Front housing of a robot joint. It carries the output bearing and passes the joint's reaction to an arm link. Depths run back from its front face, angles from one M5 screw.
- Link: 145 H7 bore around it; M5 screws, twelve at 30° on 135, pass through to threads behind. Nine are the link's; three, at 0°, 120° and 240°, hold the joint together, and their heads stand 5 in front of the face.
- Lip seal 124 outside, 4 wide, flush in front.
- Crossed roller bearing, outer ring 126 × 8, from 5.5; width tolerance 0.12.
- Retaining ring behind the bearing, 4 thick: 24 ears, 8 wide, reaching 139 across; M2.5 × 10 screws on 131, from 7.5°.
- Fixed gear rim: flange face at 27, set in sealant against the grease, with a 126.96 spigot reaching forward to 23.
- 3 mm pin on 137 at 15°, reaching forward to 24; it only sets the angle.
- Turning parts inside: 113 across ahead of the bearing, 121 behind.
- 762 N m torque, 345 N m tilting moment.
- Indoors, grease inside; 500 a year.

The tight place is the wall between the gear rim's bore and the link's screws: (135 − 5.5 − 127) / 2 = 1.25 mm. That calls for a strong alloy, so I turn it from 7075-T6, mill and drill it, and anodise it black with the fits masked.

A rib of 122 bore and 1.5 mm thickness separates seal and bearing and is the bearing's stop. The 126.01 seat is cut in one chucking with the 127 bore for the gear rim, so that gear and output share an axis.

The ears need a ledge to pull against. It lies at 13.35, 0.15 ahead of the bearing's rear face at 13.5. That exceeds the width tolerance by only 0.03, so the ledge's depth behind the rib must be held to 7.85 +0/−0.05; then the ring always presses the bearing first. Scallops 8.8 wide give each ear 0.4 at its sides, and the M2.5 threads are 6.6 deep for aluminium. The pin's hole is 3.1 wide, so that the pin does not fight the pilot.

The model, in build123d:

```python
"""Gear housing. Its front face is at z = 0, and z runs rearward.

Names that end in _Z are measured from the joint's output face, 20 ahead of that front face.
"""

from collections import namedtuple
from build123d import *

Pattern = namedtuple("Pattern", "circle count start")
Thread = namedtuple("Thread", "d pitch core clear")
Bearing = namedtuple("Bearing", "bore outside width")
Seal = namedtuple("Seal", "bore outside width")
M2_5 = Thread(2.5, 0.45, 2.05, 2.9)
M5 = Thread(5, 0.8, 4.2, 5.5)
RUN_OUT = 3  # pitches of core hole under a blind thread
CLOSE_PLAY = 0.01  # H6/h5, on diameter, at the bearing's seat
LEAD_IN, EDGE = 0.5, 0.3
CLAMP_GAP = 0.15  # under the washer ring's ears: more than the roller bearing's width tolerance of 0.12
FLANGE_D = 145
OUTPUT_D = 113
SEAL_D = 124
FLANGE_Z = 20
BRIM_Z = 47
FLANGE_HOLES = Pattern(135, 12, 0)
ROLLER, ROLLER_Z = Bearing(110, 126, 8), 25.5
ROLLER_END_Z = ROLLER_Z + ROLLER.width
OUTPUT_SEAL, SEAL_Z = Seal(OUTPUT_D, SEAL_D, 4), FLANGE_Z
RIB_D, BRIM_PILOT_D = 122, 127
SCALLOP_W = 8.8
WASHER_SCREWS, WASHER_THREAD_DEPTH, LEDGE_Z = Pattern(131, 24, 7.5), 6.6, ROLLER_END_Z - CLAMP_GAP
DOWEL_SLIP = 3.1
DOWEL_ROOM = 4
FLANGE_DOWEL = Pattern(137, 1, 15)
GEAR_HOUSING_SECTION = [
    (SEAL_D, FLANGE_Z, LEAD_IN), (FLANGE_D, FLANGE_Z, LEAD_IN), (FLANGE_D, BRIM_Z, EDGE), (BRIM_PILOT_D, BRIM_Z, EDGE),
    (BRIM_PILOT_D, LEDGE_Z), (ROLLER.outside + CLOSE_PLAY, LEDGE_Z - LEAD_IN), (ROLLER.outside + CLOSE_PLAY, ROLLER_Z),
    (RIB_D, ROLLER_Z), (RIB_D, SEAL_Z + OUTPUT_SEAL.width), (SEAL_D, SEAL_Z + OUTPUT_SEAL.width)]
REARWARD, FORWARD = (Align.CENTER, Align.CENTER, Align.MIN), (Align.CENTER, Align.CENTER, Align.MAX)


def corners(section):
    """A half section as (radius, z from its front face), with its chamfers drawn."""
    front = min(point[1] for point in section)
    plain = [Vector(point[0] / 2, point[1] - front) for point in section]
    points = []
    for k, here in enumerate(plain):
        if len(section[k]) == 2:
            points.append(here)
        else:
            points += [here + (other - here).normalized() * section[k][2] for other in (plain[k - 1], plain[(k + 1) % len(plain)])]
    return [(point.X, point.Y) for point in points]


def half_section(section):
    with BuildSketch(Plane.XZ) as half:
        with BuildLine():
            Polyline(*corners(section), close=True)
        make_face()
    return half.sketch


def around(pattern):
    return PolarLocations(pattern.circle / 2, pattern.count, pattern.start)


def drill(pattern, d, z, depth, way=REARWARD):
    with Locations((0, 0, z)), around(pattern):
        Cylinder(d / 2, depth, align=way, mode=Mode.SUBTRACT)


def tap_blind(pattern, thread, z, depth, way=REARWARD):
    drill(pattern, thread.core, z, depth + RUN_OUT * thread.pitch, way)
    drill(pattern, thread.d, z, depth, way)


def countersink(pattern, d, z, way=REARWARD):
    with Locations((0, 0, z)), around(pattern):
        Cone(*((d / 2, 0) if way == REARWARD else (0, d / 2)), d / 2, align=way, mode=Mode.SUBTRACT)


length, ledge = BRIM_Z - FLANGE_Z, LEDGE_Z - FLANGE_Z
with BuildPart() as housing:
    revolve(half_section(GEAR_HOUSING_SECTION), Axis.Z)
    drill(FLANGE_HOLES, M5.clear, 0, length)
    countersink(FLANGE_HOLES, M5.clear + 2 * EDGE, 0)
    with BuildSketch(Plane.XY.offset(ledge)):
        with around(WASHER_SCREWS):
            SlotCenterPoint((-SCALLOP_W / 2, 0), (0, 0), SCALLOP_W)
    extrude(amount=length - ledge, mode=Mode.SUBTRACT)
    tap_blind(WASHER_SCREWS, M2_5, ledge, WASHER_THREAD_DEPTH, FORWARD)
    drill(FLANGE_DOWEL, DOWEL_SLIP, length, DOWEL_ROOM, FORWARD)

result = housing.part
```
